This part is the floor of a small racing quadcopter. It joins four motors and carries everything else. Datum: middle of the motor square; the nose points to −y; mm.

- Motors at (±81.3, ±81.3), 28 across, M3 holes on 16 × 16 or 16 × 19 crosses, 7 mm shaft clip below. Each pulls 14 N upward.
- Boards: M3 holes on a 30.5 square at the datum.
- Eight posts, held by M3 screws from below: (±12.5, −68.7), (±15.2, −25.5), (±19, 38), (±7.8, 70).
- Upright plates must stand unaided on feet 3.5 × 1.5, 3 long. Feet along y: (±14.75, −61.65), (±14.75, −35.75). Feet along x: (±8.5, 64).
- At most 75 g and €6 of material.
- Outdoor use; 300 a year.

The €6 limit points to phenolic laminate, routed from 3.5 mm sheet in one piece, so no arm joint can work loose.

Each arm leaves its motor 30° off the cross axis and meets the 39 mm body after 71 mm; aimed at the centre, it would need 87 mm. It widens towards the root, where 14 N at 57 mm gives 18 MPa on a 22 mm width. A 42 mm radius leads it into the body on the waist side, and one of 11 to 12 mm on the other. The seat still rises about 3 mm at full thrust, which is the price of this sheet.

The pads are about 32 mm wide, to back the whole motor. Four radial slots take both hole crosses, round an 8 mm hole for the clip.

Foot slots are 0.02 mm tight both ways, with drilled corner reliefs, so the uprights stand by themselves. Five rounded windows save about 2.5 g. Narrow lengthwise slots open the floor at nose and tail.

CAD program (CadQuery, mm):

```python
"""Base."""

from math import cos, radians, sin, sqrt, tan
import cadquery as cq

BASE_T = 3.5
PLATE_T = 1.5  # sold to 0.1 either way: each lot is gauged, and the tab slots follow this size
M3_CLEAR = 3.2  # ISO 273 fine
NOSE_POST, CAMERA_POST, STACK_POST, TAIL_POST = (12.5, -68.7), (15.2, -25.5), (19, 38), (7.8, 70)
TAB_W = 3.5
TAB_GRIP = 0.02  # along and across: a push fit in the base, so that the uprights stand square while the top is off
RELIEF_D, RELIEF_IN = 1.2, 0.5
BASE_SEAT = (TAB_W - TAB_GRIP, PLATE_T - TAB_GRIP)
DIAGONAL = 230
MOTOR = DIAGONAL / 2 / sqrt(2)
ARM_ANGLE = 30
PAD = [(-19.4, 8.4, 12), (-10, 14.5, 15), (17, 18, 15.5)]  # neck, shoulder and tip: along the arm from the motor, and across
WAIST = (19.6, 28.5, 42)  # where the body's side sweeps into an arm
BASE_NOSE = [(24.8, -59, 12), (13.5, -75.6, 9.5)]  # hollow at the front arm's root, cheek
BASE_PROW = (0, -77, 60)
BASE_TAIL = [(21.8, 57.9, 11), (7.2, 79.5, 13)]  # hollow at the rear arm's root, tip
SHAFT_HOLE_D = 8
MOTOR_PATTERN = (16, 19)  # takes the 16 x 19 and 16 x 16 M3 cross patterns of motors with 22 and 23 mm stators
STACK = 30.5  # the 30.5 x 30.5 M3 pattern of flight controllers and power boards
WINDOW, WINDOW_R, WINDOW_PITCH, WINDOWS = 10.4, 3, 15.2, 5
SLOT_W = 3.2
NOSE_SLOT = (0, -69, -45)  # x, from y, to y
TAIL_SLOT = (0, 45.5, 73.5)
BAY_SLOT = (6.4, 49, 59)
CAMERA_BAY = 28  # takes a cased flight camera up to 28 mm wide, a narrower one with washers
CAMERA_Y, CAMERA_L = -48.7, 29.4
ANTENNA_Y, ANTENNA_W = 64, 20.5
CAMERA_X = (CAMERA_BAY + PLATE_T) / 2
CAMERA_TAB = (CAMERA_L - TAB_W) / 2
ANTENNA_TAB_X = (ANTENNA_W - TAB_W) / 2  # flush with the plate's sides


def pairs(*places):
    """Each place and its twin on the other side."""
    return [(side * x, y) for x, y in places for side in (1, -1)]


POSTS = pairs(NOSE_POST, CAMERA_POST, STACK_POST, TAIL_POST)


def flipped(corners):
    """The same corners on the other side, walked the other way."""
    return [(-x, y, r) for x, y, r in reversed(corners)]


def outline(corners):
    """A closed run of rounded corners."""
    points = [cq.Vector(x, y) for x, y, _ in corners]
    shape = cq.Workplane("XY")
    for i, (_, _, r) in enumerate(corners):
        corner = points[i]
        back = (points[i - 1] - corner).normalized()
        ahead = (points[(i + 1) % len(points)] - corner).normalized()
        half_angle = back.getAngle(ahead) / 2
        start = corner + back * (r / tan(half_angle))
        middle = corner + (back + ahead).normalized() * (r / sin(half_angle) - r)
        end = corner + ahead * (r / tan(half_angle))
        shape = shape.lineTo(start.x, start.y) if i else shape.moveTo(start.x, start.y)
        shape = shape.threePointArc((middle.x, middle.y), (end.x, end.y))
    return shape.close()


def on_arm(along, across, r):
    """A corner of the rear left arm, from its motor."""
    a = radians(ARM_ANGLE)
    return MOTOR + along * cos(a) - across * sin(a), MOTOR + along * sin(a) + across * cos(a), r


def relieved_slot(length, width, relief_length, relief_width):
    """A cutter for a square-ended slot along x, with a drilled relief at each corner."""
    return (
        cq.Workplane("XY")
        .rect(length, width)
        .extrude(BASE_T)
        .rarray(relief_length, relief_width, 2, 2)
        .circle(RELIEF_D / 2)
        .extrude(BASE_T)
    )


rear_arm = [WAIST, *[on_arm(u, -v, r) for u, v, r in PAD], *[on_arm(u, v, r) for u, v, r in reversed(PAD)]]
front_arm = [(x, -y, r) for x, y, r in reversed(rear_arm)]
half = [*reversed(BASE_NOSE), *front_arm, *rear_arm, *BASE_TAIL]
inner, outer = (d / 2 for d in MOTOR_PATTERN)
base = outline([BASE_PROW, *half, *flipped(half)]).extrude(BASE_T)

# motor seats
for sx, sy in ((1, 1), (-1, 1), (-1, -1), (1, -1)):
    seat = (
        cq.Workplane("XY", origin=(sx * MOTOR, sy * MOTOR, 0))
        .circle(SHAFT_HOLE_D / 2)
        .polarArray((inner + outer) / 2, sx * sy * ARM_ANGLE + 45, 360, 4)
        .slot2D(outer - inner + M3_CLEAR, M3_CLEAR)
        .extrude(BASE_T)
    )
    base = base.cut(seat)

# floor openings
windows = (
    cq.Workplane("XY")
    .rarray(WINDOW_PITCH, WINDOW_PITCH, 1, WINDOWS)
    .rect(WINDOW, WINDOW)
    .extrude(BASE_T)
    .edges("|Z")
    .fillet(WINDOW_R)
)
base = base.cut(windows)

for x, start, end in (NOSE_SLOT, TAIL_SLOT, BAY_SLOT):
    middle = (start + end) / 2
    places = pairs((x, middle)) if x else [(0, middle)]
    base = base.pushPoints(places).slot2D(end - start, SLOT_W, 90).cutBlind(BASE_T)

# seats for the feet of the upright camera and antenna plates
seat_l, seat_w = BASE_SEAT
antenna_seat = relieved_slot(seat_l, seat_w, seat_l - 2 * RELIEF_IN, seat_w)
camera_seat = antenna_seat.rotate((0, 0, 0), (0, 0, 1), 90)
for x, y in pairs((CAMERA_X, CAMERA_Y - CAMERA_TAB), (CAMERA_X, CAMERA_Y + CAMERA_TAB)):
    base = base.cut(camera_seat.translate((x, y, 0)))
for x, y in pairs((ANTENNA_TAB_X, ANTENNA_Y)):
    base = base.cut(antenna_seat.translate((x, y, 0)))

base = base.pushPoints(POSTS).circle(M3_CLEAR / 2).cutBlind(BASE_T)
base = base.rarray(STACK, STACK, 2, 2).circle(M3_CLEAR / 2).cutBlind(BASE_T)

result = base
```
